Inside a robot's wrist, a bevel pinion runs in two ball bearings at the far end of a long bore. Something has to keep their outer rings from creeping back toward the open end, and that is this part. One a robot, 400 a year.

Zero is the exposed face of the outer bearing. The bore is 81 mm in diameter from there to the open end, where a reducer's flat face closes it at 177 mm. The bearings sit beyond zero in an 80 mm seat. Their outer ring is 80 mm outside and 71 mm inside; the inner ring turns at up to 3,530 rpm and must stay free. Shafts and hubs up to 50 mm in diameter turn along the middle.

At the motors' peak the bevel pushes the bearings back with about 350 N. A smaller bevel pinion, carried inside it, adds 450 N, which makes 800 N in all. The room holds fluid grease.

The load is small: within its 0.5 mm chamfers the end bears on a ring of 74 to 77 mm, and 800 N on that is 2.2 MPa. Any steel will do, so the spacer is turned from mild steel tube.

Its bore of 73 mm makes the end bear on the outer ring only, and leaves the turning parts free. The body is 80.7 mm outside. It drops into the 81 mm bore by hand and stays centred with no fit to hold.

The last 3 mm are turned down to 78 mm. This nose can follow the bearing a little way into its 80 mm seat, so the step between the two bores never holds the spacer off the ring.

Length is the one size that matters. At 176.95 mm it is 0.05 mm short of the space, so the reducer still closes on its own face.

The part in FreeCAD (millimetres):

```python
"""Neck spacer. Here z = 0 is the end at the reducer; the nose, at the top, meets the bearing's face, from which the brief counts."""

import FreeCAD as App
import Part
from FreeCAD import Vector

ZERO, UP = Vector(0, 0, 0), Vector(0, 0, 1)
LEAD_IN = 0.5

R4_FLANGE = (20, 45)
FOREARM = 1200
FOREARM_X = (-178, 768)
HOUSING_X = (FOREARM_X[1], 900)
A4_FACE = HOUSING_X[1] + R4_FLANGE[1] - FOREARM
NECK_BEARINGS, NECK_WAY = (46, 62, 78), 81  # from the wrist centre: the faces of the two bearings


def turned(profile):
    """A profile in the XZ plane revolved about Z."""
    face = Part.Face(Part.makePolygon(profile + [profile[0]]))
    return Part.makeSolid(face.revolve(ZERO, UP, 360).Shells[0])


def stepped(outside, inside, edge=LEAD_IN):
    """The profile of a turned piece from its steps (diameter, from, to), with a chamfer on each outer corner."""
    points = [Vector(d / 2, 0, z) for d, *ends in outside for z in ends]
    points += [Vector(d / 2, 0, z) for d, *ends in inside for z in ends][::-1]
    profile = []
    for k, b in enumerate(points):
        a, c = points[k - 1], points[(k + 1) % len(points)]
        if (b - a).cross(c - b).y < 0:
            profile += [b + (n - b).normalize() * edge for n in (a, c)]
        else:
            profile.append(b)
    return profile


NECK_LONG = -NECK_BEARINGS[2] - A4_FACE - 0.05
NECK_SPACER = ([(NECK_WAY - 0.3, 0, NECK_LONG - 3), (78, NECK_LONG - 3, NECK_LONG)], [(73, 0, NECK_LONG)])

result = turned(stepped(*NECK_SPACER))
Part.show(result)
```
